Inside a pipette's handle, this frame carries the volume counter and stops the tip ejector. Heights are from the handle's floor, distances from the plunger axis.
- Floor screws: Ø2.2, reaching height 8.3; 8.4 behind, 7.65 each side.
- Body: Ø12.8 spigot, height 28 to 30.7.
- Setting screw: Ø6.4 neck passes through; Ø9.2 head must stop at 31, pushing up with about 200 N in misuse (estimate).
- Drums: Ø17, stack from 33.4 to 54.6, on a Ø9.7 sleeve reaching 59.
- Pinion axle: Ø1.5, 9.8 out, 26° from straight behind.
- Side access to the lowest drum: 3.6 × 1.3 at 34.05.
- Ejector: Ø4 rod 14.5 behind, its ring stopping at 31; its pusher, from 55.5 up, sinks 11.5, with a Ø6.6 boss round the rod and a Ø7.8 shank 20.5 behind, its Ø13.6 rim stopping at 62.8 under 45 N.
- Handle's back: open above 62.8 for the pusher; the frame closes off the inside there, up to the top cap's lugs at 81.9.
- Window: back face 9.65 in front.
- Cover beads: 19.4 behind, 6.8 each side, from 56.
- Handle inside: 22.3 wide at 31, 22.9 at 58.
- 121 °C steam; 20,000 yearly.

The hardest load comes from someone forcing the setting past its end: the screw's head then pushes the frame up with about 200 N. Two pillars, 31 mm long, stand on the handle's floor and take the floor screws, so the force returns straight to the body. Each carries 100 N on about 12 mm², or 8 MPa in tension. Their bending, 8.4 mm off the axis, is the greater risk: a pillar that took it alone would see 840 N·mm on about 7.5 mm³, or some 110 MPa, and the material stands only about 80. The body's spigot and the ribs in the handle must therefore take a good part of it, which is to be tested. Glass-filled polypropylene bears the steam, and injection moulding forms the whole frame at once.

The drums turn in a 21.4 mm high bay between two plates, with 0.2 mm to spare over their stack. The lower plate, 2.3 mm thick, is the stop for both screw head and ejector ring. The bay is open at front and back, for reading the drums and for fitting them and the pinions.

Two posts, 2 mm across at the top, end the ejector's stroke. Three narrow ribs seat in the handle's taper without play, while the plates themselves stay clear of it.

The part in build123d (millimetres):

```python
"""Counter frame.

z = 0 is the lower plate's underside, 31 mm over the handle's floor; +x points to the back, +y to the far side, with the port and the pinion axle.
Names ending in _Z, and the heights in INSIDE and BEADS, count from the handle's foot, 6.5 mm under that floor.
"""

from functools import cache
from math import cos, pi, radians, sin, sqrt, tan
from build123d import *

DRAFT = 0.6
LEAN = tan(radians(DRAFT))
PLAY = 0.12  # a side, between mouldings
PRESS = 0.06  # on the diameter
WIDEST_X = 2
INSIDE = [(-3, 10.65, 9.8, 20.4), (12, 10.85, 10.2, 21.6), (38, 11.15, 10.8, 23.9), (52, 11.3, 11, 24.7), (65, 11.45, 11.2, 24.95),
          (82, 11.65, 11.45, 25.2), (88, 11.7, 12, 25.25), (92.5, 11.75, 15.2, 25.3), (94.8, 11.8, 22, 25.35), (96, 11.83, 27, 25.4),
          (99, 11.87, 28.2, 25.45), (125, 12.15, 28.6, 25.8)]
HOOK_X, HOOK_R, DIP_R, HOOK_BLEND = -22, 24, 42, 32
BASE_H = 4
FLOOR_T = 2.5
TIES = [(8.4, 7.65), (8.4, -7.65)]
TIE_SCREW = (2.2, 13, 4.2, 1.8)
PORT_W, PORT_H = 3.6, 1.3  # calibration port on the far side
WINDOW_X = -9.65
SIDE_Z = 91
LUG_W = 5.2
BEAD_W, BEAD_H = 1.2, 2.5
BEADS = [(13.2, 7.95, 0), (19.4, 6.8, 62.5)]  # x of the catch, y of the crest, z of the lower end
FRAME_Z, FRAME_H, PLATE_T, BAY_H = 37.5, 27, 2.3, 21.4
SPIGOT_D = 12.8
SPIGOT_H = 3
PILLAR_D, PILLAR_H, PILOT_L = 4.4, FRAME_Z - BASE_H - FLOOR_T, 9.3
RIBS_X, FRAME_RIB_W = (-6, 4.5, 13), 1.2
LEG_X, LEG_R, LEG_T = 17, 8.5, 1.6
NECK_D = 6.4
MODULE = 0.7
RING_TEETH = 20
PINION_TEETH = 8
DRUM_D = 17
RING_GAP = 0.1
RING_Z = FRAME_Z + PLATE_T + RING_GAP
PORT_Z = RING_Z + PORT_H / 2
PINION_ANGLE = 26
AXLE_D = 1.5
AXLE = Vector(MODULE * (RING_TEETH + PINION_TEETH) / 2, 0).rotate(Axis.Z, PINION_ANGLE)
QUILL_D = 9.7
EJECT = 11.5
EJECT_X = 14.5
EJECT_D = 4
PUSHER_Z = 62
PUSHER_H = 25.8
SHANK_D = 7.8
BOSS_D = 6.6
RIM_H = 7
SWIVEL_X = 20.5
LOW = (Align.CENTER, Align.CENTER, Align.MIN)
HIGH = (Align.CENTER, Align.CENTER, Align.MAX)
DIP_X = HOOK_X + (HOOK_R + DIP_R) * sin(radians(HOOK_BLEND))
BLEND_X = HOOK_X + HOOK_R * sin(radians(HOOK_BLEND))


def crest(x):
    """Height of the handle's top edge over its height on the axis: a dip, then the arch of the hook."""
    dip = sqrt(DIP_R**2 - DIP_X**2)
    if x > BLEND_X:
        return dip - sqrt(DIP_R**2 - (x - DIP_X) ** 2)
    return dip - (HOOK_R + DIP_R) * cos(radians(HOOK_BLEND)) + sqrt(HOOK_R**2 - (x - HOOK_X) ** 2)


def oval(z, half, front, back, droop=0, bow=0):
    """A section of the handle: two half ellipses, which bow lifts toward the curve of the top."""
    halves = []
    for way, reach in ((-1, front + WIDEST_X), (1, back - WIDEST_X)):
        turns = [k * pi / 16 for k in range(17)]
        plan = [(WIDEST_X + way * reach * sin(t), -way * half * cos(t), z - droop * (way < 0) * sin(t) ** 6) for t in turns]
        slope = bow * (crest(WIDEST_X + 0.5) - crest(WIDEST_X - 0.5))
        ends = [Vector(1, 0, slope) * (side * way * reach * pi / 16) for side in (1, -1)]
        halves.append(Edge.make_spline([Vector(x, y, h + bow * crest(x)) for x, y, h in plan], ends, parameters=list(range(17)), scale=False))
    return Wire(halves)


def filling(origin, *levels):
    """A slab that fills the handle: each level is a height and the play there."""
    sections = []
    for z, play in levels:
        a, b = next((a, b) for a, b in zip(INSIDE, INSIDE[1:]) if z <= b[0])
        sections.append(oval(z - origin, *(p + (q - p) * (z - a[0]) / (b[0] - a[0]) - play for p, q in zip(a[1:], b[1:]))))
    return Solid.make_loft(sections, ruled=True)


def bead_places(bead, origin=0):
    x, y, z = bead
    return Locations(*[(x - BEAD_W / 2, side * (y + 1), z + BEAD_H / 2 - origin) for side in (1, -1)])


@cache
def port():
    """The calibration port, through the handle and a rail of the counter frame."""
    with BuildPart() as slot:
        with Locations((0, DRUM_D / 2, PORT_Z)):
            Box(PORT_W, 20, PORT_H, align=(Align.CENTER, Align.MIN, Align.CENTER))
    return slot.part


@cache
def counter_bay():
    """The room for the digit rings, open to front and back between two rails, and the flutes that core out the pillars."""
    floor, roof, flare = PLATE_T, PLATE_T + BAY_H, 40 * LEAN
    with BuildPart() as bay:
        with BuildSketch(Plane.XZ):
            Polygon((-40, floor - flare), (0, floor), (40, floor - flare), (40, roof + flare), (0, roof), (-40, roof + flare), align=None)
        extrude(amount=15, both=True)
        with BuildSketch():
            Polygon((-3.5, DRUM_D / 2 + 0.35), (0, DRUM_D / 2 + 0.3), (7.5, DRUM_D / 2 + 0.38), (7.5, 15), (-3.5, 15), align=None)
            mirror(about=Plane.XZ)
        extrude(amount=FRAME_H, dir=(0, 0, 1), mode=Mode.SUBTRACT)
        with Locations(*[(x - 0.5, y, -1) for x, y in TIES]):
            Box(40, 1.6, PILLAR_H - PILOT_L - 2.5, align=(Align.MIN, Align.CENTER, Align.MAX))
    return bay.part


leg_h, post_h = SIDE_Z - LUG_W / 2 - 0.6 - FRAME_Z - FRAME_H, PUSHER_Z + PUSHER_H - RIM_H - EJECT - FRAME_Z - FRAME_H
levels = (FRAME_Z, FRAME_Z + PLATE_T + BAY_H, FRAME_Z + FRAME_H)
with BuildPart() as ribs:  # they seat without play in the handle's taper
    add(filling(FRAME_Z, *zip(levels, (-PRESS / 2, -PRESS / 2, PLAY / 2))))
    with Locations(*[(x, 0) for x in RIBS_X]):
        Box(FRAME_RIB_W, 30, 3 * FRAME_H, mode=Mode.INTERSECT)
with BuildPart() as part:
    with Locations((LEG_X, 0, FRAME_H)):  # a half tube in front of the pusher closes off the handle's inside
        Cone(LEG_R, LEG_R - leg_h * LEAN, leg_h, align=LOW)
        Cone(LEG_R - LEG_T, LEG_R - LEG_T + leg_h * LEAN, leg_h, align=LOW, mode=Mode.SUBTRACT)
    split(bisect_by=Plane((LEG_X, 0, FRAME_H), z_dir=(1, 0, LEAN)), keep=Keep.BOTTOM)
    add([filling(FRAME_Z, *zip(levels, (2 * PLAY, PLAY, 2 * PLAY))), ribs.part])
    split(bisect_by=Plane.YZ.offset(WINDOW_X + 0.05), keep=Keep.TOP)
    split(bisect_by=Plane((WINDOW_X, 0, 1), z_dir=(1, 0, 0.6)), keep=Keep.TOP)  # leads past the window
    Cylinder(SPIGOT_D / 2 + 1.3, SPIGOT_H, align=HIGH)  # socket for the body
    Cylinder((SPIGOT_D - PRESS) / 2, SPIGOT_H, align=HIGH, mode=Mode.SUBTRACT)
    Cylinder(NECK_D / 2 + PLAY, PLATE_T, align=LOW, mode=Mode.SUBTRACT)
    with Locations(*[(x, y, -PILLAR_H) for x, y in TIES]):  # two pillars stand on the handle's floor and take the body's screws
        Cone(PILLAR_D / 2, PILLAR_D / 2 + PILLAR_H * LEAN, PILLAR_H, align=LOW)
        Cone(0.44 * TIE_SCREW[0], 0.4 * TIE_SCREW[0], PILOT_L, align=LOW, mode=Mode.SUBTRACT)
    with Locations((SWIVEL_X, 0, FRAME_H)), GridLocations(0, SHANK_D + 2.3, 1, 2):  # two posts end the pusher's stroke
        Cone(1.05, 1, post_h, align=LOW)
    add(counter_bay(), mode=Mode.SUBTRACT)
    with Locations((0, 0, -FRAME_Z)):
        add(port(), mode=Mode.SUBTRACT)
    with Locations((EJECT_X, 0, 0)):
        Cylinder(EJECT_D / 2 + 0.1, PLATE_T, align=LOW, mode=Mode.SUBTRACT)
    with Locations(AXLE):
        Cylinder(0.99 * AXLE_D / 2, FRAME_H, align=LOW, mode=Mode.SUBTRACT)
    with BuildSketch(Plane.XY.offset(PLATE_T + BAY_H)):
        Circle(QUILL_D / 2 + 0.1)
        with Locations((SWIVEL_X + 2, 0)):
            SlotCenterToCenter(2 * (SWIVEL_X + 2 - EJECT_X), BOSS_D)
            SlotCenterToCenter(4, SHANK_D)
    extrude(amount=FRAME_H - PLATE_T - BAY_H, taper=-DRAFT, mode=Mode.SUBTRACT)
    with bead_places(BEADS[1], FRAME_Z):
        Box(BEAD_W + 0.2, 2.2, BEAD_H + 0.5, mode=Mode.SUBTRACT)

result = part.part
```
